A robot's plastic track is driven by two equal toothed discs side by side. Radii are from the shaft's axis.

- Track: pitch 8.9 mm under pull. Each link has two windows, one per disc, 4 mm long and 3.2 mm wide, midway across the disc's plane. The link's inner face lies 1.7 mm inside the pin line.
- About 133 mm of track must pass in one turn.
- The hub centres both discs on a 7.95 mm pilot. Its flange has three M3 clearance holes on a 9.5 mm radius, and standoffs hold the discs 17 mm apart.
- Both rows of teeth must share the pull, so they may not slip out of step.
- A jammed track pulls 44 N, perhaps all on one tooth.
- Four per robot, 4,000 a year, indoors.

Fifteen teeth at 8.9 mm pitch move 133.5 mm a turn and put the pins on a 21.4 mm radius. The disc is laser-cut from 2 mm 5052-H32, which leaves 0.6 mm on each side in the link's window.

At mid-link the track's inner face comes to 19.2 mm, so the body ends at 19.1 mm. The teeth rise to 22.6 mm and narrow from about 2.9 mm at the root to 1.2 mm at the tip, to enter the 4 mm window freely. With 44 N at the tip of one tooth, the root sees 44 × 3.5 / 2.8 = 55 MPa.

Screws alone would let the rows shift: 0.2 mm of play at 9.5 mm radius is 0.45 mm at the teeth, for each disc. I therefore add a hole for a 3 mm dowel through both discs, reamed to 2.98 mm, at 13.5 mm radius. The 8 mm bore is reamed too. Three 8 mm holes save weight.

The part in build123d (millimetres):

```python
"""Sprocket disc."""

import math
from build123d import *

SHEET = 2
M3_CLEAR = 3.4
TEETH = 15
ROOT_R, SHOULDER_R, TIP_R = 19.1, 20, 22.6
TOOTH_BASE, TOOTH_SHOULDER, TOOTH_TIP = 3, 2.7, 1.2
SPROCKET_BOLT_R, SPROCKET_WINDOW_R, SPROCKET_WINDOW_D, SPROCKET_BORE = 9.5, 12, 8, 8
DOWEL_D = 3
DOWEL_R = 13.5
DOWEL_ANGLE = 27
DOWEL_HOLE = DOWEL_D - 0.02


def toward(start, distance, degrees):
    return (start[0] + distance * math.cos(math.radians(degrees)), start[1] + distance * math.sin(math.radians(degrees)))


def outline(corners):
    """A polygon whose corners (u, v, radius) are rounded."""
    with BuildSketch() as shape:
        Polygon(*[corner[:2] for corner in corners], align=None)
        for u, v, radius in corners:
            if radius:
                fillet(shape.vertices().sort_by_distance((u, v, 0))[0], radius)
    return shape.sketch


def sprocket_sketch():
    flank = [(ROOT_R - 0.5, TOOTH_BASE / 2, 0), (SHOULDER_R, TOOTH_SHOULDER / 2, 3), (TIP_R, TOOTH_TIP / 2, 0.5)]
    tooth = outline([*((r, -w, blend) for r, w, blend in flank), *reversed(flank)])
    with BuildSketch() as disc:
        Circle(ROOT_R)
        with PolarLocations(0, TEETH):
            add(tooth)
        with PolarLocations(SPROCKET_BOLT_R, 3):
            Circle(M3_CLEAR / 2, mode=Mode.SUBTRACT)
        with PolarLocations(SPROCKET_WINDOW_R, 3, start_angle=60):
            Circle(SPROCKET_WINDOW_D / 2, mode=Mode.SUBTRACT)
    return disc.sketch


DOWEL_AT = toward((0, 0), DOWEL_R, DOWEL_ANGLE)

with BuildPart() as disc:
    extrude(sprocket_sketch(), amount=SHEET, dir=(0, 0, 1))
    Hole(SPROCKET_BORE / 2)
    with Locations(DOWEL_AT):
        Hole(DOWEL_HOLE / 2)

result = disc.part
```
